Round the mouth of a vacuum drying chamber, a rim has to carry the silicone door gasket, on which the atmosphere presses the door's glass with 7.6 N per mm of bead at up to 200 °C. Its rear meets the chamber's shell, 300 x 275 mm inside with corners of 12 mm radius, and 3 mm thick; counted outward from that inside edge, the gasket's bead lies from 2.5 to 10.5 mm and the root of its sealing lip from 12 to 14 mm, and a hook 2 mm thick grips 5 mm of the rim from behind. The casing's front panel lies 10 mm behind the sealing face; during assembly the rim passes forward through its opening of 337 x 312 mm, without touching. Solvent vapour and wiping reach the rim, shelves slide through it, and 400 are made a year.

This rim needs a flat face for the gasket and an edge for its hook. A ring laser-cut from 5 mm 316L gives both without machining; it is welded to the shell from inside and electropolished.

The ring is 17 mm wide. That supports the bead and the root of the lip, and leaves 14 mm outside the shell, of which the hook takes 5. At 334 x 309 mm it passes the front panel's opening with 1.5 mm all round.

The bead's middle lies 6.5 mm from the opening, 3.5 mm beyond the shell's wall, so the ring bends by 7.6 × 3.5 × 6 / 5² = 6.4 MPa: strength is no concern. Thickness is limited from behind. With 5 mm of ring, 5 mm remain before the panel, and the 2 mm hook fits in there with room to be pushed over.

The opening follows the inside of the shell exactly, so there is no step to catch a shelf or hold residue.

The part in build123d (millimetres):

```python
"""Chamber flange."""

from build123d import *

CHAMBER_W = 300
CHAMBER_H = 275
CHAMBER_R = 12
RIM_T, RIM_W = 5, 17


def mouth_band(outer, inner=None):
    """The chamber's opening grown by outer, less the same grown by inner."""
    with BuildSketch() as band:
        RectangleRounded(CHAMBER_W + 2 * outer, CHAMBER_H + 2 * outer, CHAMBER_R + outer)
        if inner is not None:
            RectangleRounded(CHAMBER_W + 2 * inner, CHAMBER_H + 2 * inner, CHAMBER_R + inner, mode=Mode.SUBTRACT)
    return band.sketch


with BuildPart() as rim:
    extrude(mouth_band(RIM_W, 0), amount=RIM_T)

result = rim.part
```
